A door stay on an electrical box has two joints, and the same pin should serve both. There are two stays in a unit.
- First joint: the pin is fixed in a 5.1 mm hole in a 6.35 mm plate, and an arm 2.28 mm thick turns on it in a 5.3 mm hole.
- Second joint: it is fixed in a 5.1 mm hole in that arm, and slides in a 5.4 mm slot in a rail, also 2.28 mm thick.
- In both, the two pieces run 1 mm apart.
- Beyond the moving piece come a 0.5 mm shim and a wave washer that works at 0.7 mm high. They must be held on, and come off for service.
- A fixed lip lies 6.3 mm beyond the rail's near face.
- Load: 440 N across the pin, at the middle of the moving piece.
- The joints are outside the door's seal and get wet.
- Quantity: 8,000 a year.

One turned pin suits both joints because the moving piece is 2.28 mm thick in each. The pin is S355, 5 mm in diameter, with a collar 8 mm wide and 1 mm thick that keeps the pieces apart.

The fixed end is 2.28 mm long, the thickness of the arm, and is welded from behind. In the 6.35 mm plate it stops 4.07 mm short of the back, too deep in a 5.1 mm hole for a sound weld. So the plate's designer is asked to have the hole opened from behind, to 10 mm across and 4.07 mm deep, before the pins are welded. That leaves 2.28 mm of plate round the pin, as in the arm, and the same fixed end suits both. Zinc plating follows, against the wet.

On the working side a groove starts 3.48 mm from the collar: 2.28 for the moving piece, 0.5 for the shim and 0.7 for the wave washer. It is 4 mm in diameter and 0.75 wide, for a standard E-clip, which pulls off again. The pin ends at 5.4 mm. That leaves metal beyond the groove and 0.9 mm to the lip.

The pull acts 2.1 mm from the fixed piece, so the bending stress there is 440 x 2.1 / 12.3 = 75 MPa. The thinner groove lies beyond the load and holds only the washer's push.

CAD program (FreeCAD, mm):

```python
"""Stay pin."""

import FreeCAD as App
import Part
from FreeCAD import Vector

SHIM_T = 0.5
WAVE_H = 0.7
PIN_D = 5
COLLAR_D = 8
COLLAR_T = 1
STAY_PIN_L = 5.4
STAY_T = 2.28
STAY_GROOVE = (4, STAY_T + SHIM_T + WAVE_H, 0.75)  # diameter, start and width for DIN 6799 4


def pivot_pin(length, spigot):
    pin = Part.makeCylinder(PIN_D / 2, spigot + COLLAR_T + length, Vector(0, 0, -COLLAR_T - spigot))
    top = [e for e in pin.Edges if abs(e.CenterOfMass.z - length) < 1e-3]
    pin = pin.makeChamfer(0.5, top)
    collar = Part.makeCylinder(COLLAR_D / 2, COLLAR_T, Vector(0, 0, -COLLAR_T))
    return pin.fuse(collar).removeSplitter()


def groove(d, start, width):
    ring = Part.makeCylinder(d, width, Vector(0, 0, start))
    return ring.cut(Part.makeCylinder(d / 2, width, Vector(0, 0, start)))


result = pivot_pin(STAY_PIN_L, STAY_T).cut(groove(*STAY_GROOVE))
Part.show(result)
```
